- One of two links that hang a platform's stirrup from a safety lock's housing.
- Datum: the axis of a 16.85 mm pin across the housing. The stirrup's M12 bolt is parallel to it, 57 mm further down.
- A 6 mm foot plate crosses this part between 11.5 and 17.5 mm below the pin, and is joined to it.
- The housing's side wall is 20.5 mm from the pin's axis.
- The two share 18.6 kN in a fall; assume one may take it all. It may yield nowhere at half that.
- Outdoors.
- 6,000 a year.

This is a flat tension link, so I cut it by laser from 12 mm S355 plate. It is 36 mm wide with full round ends, which leaves 2.5 mm to the housing's side wall.

The holes are 17.2 mm for the pin and 13 mm for the M12 bolt, loose enough for the scatter of a laser cut. The weakest section is beside the pin: (36 - 17.2) x 12 = 226 mm². With the whole 18.6 kN on one lug that is 82 MPa, far below yield. The bolt bears with 18.6 kN / (12 x 12) = 129 MPa. Beyond the bolt hole the plate runs on 21 mm from the hole's centre, 1.6 hole diameters, against tearing out.

S355 also welds readily to the foot plate, and the flat faces give the welds a straight line to follow. The lug is tumbled after cutting and zinc plated after welding.

The model, in CadQuery:

```python
"""Lug."""

import cadquery as cq

PLAY = 0.2
PIN_D = 17
LUG_W, LUG_T, LUG_REACH, LUG_EYE, BOLT_HOLE = 36, 12, 78, 57, 13  # clearance hole for the stirrup's M12 bolts

lug = (
    cq.Workplane("XY")
    .pushPoints([((LUG_REACH - LUG_W / 2) / 2, 0)])
    .slot2D(LUG_REACH + LUG_W / 2, LUG_W)
    .pushPoints([(0, 0)])
    .circle((PIN_D + PLAY) / 2)
    .pushPoints([(LUG_EYE, 0)])
    .circle(BOLT_HOLE / 2)
    .extrude(LUG_T / 2, both=True)
)

result = lug
```
